- Upper closure of a vessel packed with carbon granules, the last cleaning stage for helium.
- It closes a mild steel tube of 75 mm outside and 70 mm bore.
- Two 6.35 mm copper pipes meet it 25 mm either side of the axis. Seen from inside, the one at +x runs through to the vessel's bottom and brings gas in; the one at -x takes gas away from just under the head.
- A loose perforated screen, 69.4 mm across, lies on top of the packing. The head must hold it down and keep at least 6 mm open above it, so gas from the whole bed reaches the outlet.
- Pressure 2.4 MPa at most; factor of three on yield; helium-tight.
- Quantity: 300 a year.

Holding the screen down and leaving room above it are met by one feature: a central boss 22 mm across that stands 7 mm proud of the plate. It presses on the screen's middle, and the ring-shaped space round it collects gas for the outlet.

The two pipes need different holes. The outlet ends in the head, so it gets a 6.5 mm socket, 6 mm deep, with a 4.5 mm bore beyond; the step stops the pipe. The inlet passes on through the bed, so its hole is 6.5 mm all the way and the pipe is brazed along the plate's full 10 mm.

That thickness comes from the pressure on a flat end: about 1.24 × 2.4 × 35²/10² = 36 MPa, against a yield of 215 in bar this thick. At the edges of the pipe holes it reaches about 3 × 26 − 18 = 60 MPa, a factor of 3.6. A 9 mm plate would reach 60 × 10²/9² = 74 MPa there, a factor of 2.9. That is just short of three, and a pressure test would hardly show yield in so small a spot. The boss ends 17 mm from the outer face, which leaves 7 mm open above the screen. I turn the head from S235 for welding, with a 5 mm rim and a 69.4 mm spigot that centres it, and drill the pipe holes on the mill.

The part in build123d (millimetres):

```python
"""Adsorber head, drawn upside down: its outer face lies on z = 0, and z points into the vessel."""

from build123d import *

THICK = 2
ADSORBER_D = 75
SHELL_WALL = 2.5
HEAD_RIM = 5
HEAD_T = 10
BOSS_D = 22
BOSS_H = 17
SPIGOT_PLAY = 0.6
PORT_R = 25
THROAT_D = 4.5
SOCKET = 6
SOCKET_D = 6.5


def turned(profile, flats=None, sides=6):
    """A profile of (diameter, z) revolved, from round bar or from bar with flats."""
    with BuildPart() as part:
        with BuildSketch(Plane.XZ):
            Polygon(*[(d / 2, z) for d, z in profile], align=None)
        revolve(axis=Axis.Z)
        if flats:
            with BuildSketch():
                RegularPolygon(flats / 2, sides, major_radius=False, rotation=45 * (sides == 4))
            extrude(amount=60, both=True, mode=Mode.INTERSECT)
    return part.part


def rod(d, z0, z1, bore=0):
    return turned([(bore, z0), (d, z0), (d, z1), (bore, z1)])


def holes(d, places, depth=THICK + 0.5):
    """Cutters through a sheet, at places on it."""
    return [(p if isinstance(p, Location) else Pos(*p)) * rod(d, -depth, depth) for p in places]


def head_profile(d):
    """Rim, spigot and boss of a vessel's end."""
    spigot = d - 2 * SHELL_WALL - SPIGOT_PLAY
    return [(d - 1, 0), (d, 0.5), (d, HEAD_RIM), (spigot, HEAD_RIM), (spigot, HEAD_T - 0.5), (spigot - 1, HEAD_T),
            (BOSS_D, HEAD_T), (BOSS_D, BOSS_H - 0.5), (BOSS_D - 1, BOSS_H)]


def braze_socket(depth, d=SOCKET_D, bore=THROAT_D):
    """A pipe's socket from z = 0 upward, and the passage beyond it."""
    return turned([(0, 0), (d, 0), (d, SOCKET), (bore, SOCKET), (bore, depth), (0, depth)])


def head(d, sockets=()):
    with BuildPart() as part:
        add(turned([(0, 0), *head_profile(d), (0, BOSS_H)]))
        for socket in sockets:
            add(Pos(*socket) * braze_socket(BOSS_H), mode=Mode.SUBTRACT)
    return part.part


with BuildPart() as part:
    add(head(ADSORBER_D, [(-PORT_R, 0)]))
    add(holes(SOCKET_D, [(PORT_R, 0)], HEAD_T), mode=Mode.SUBTRACT)

result = part.part
```
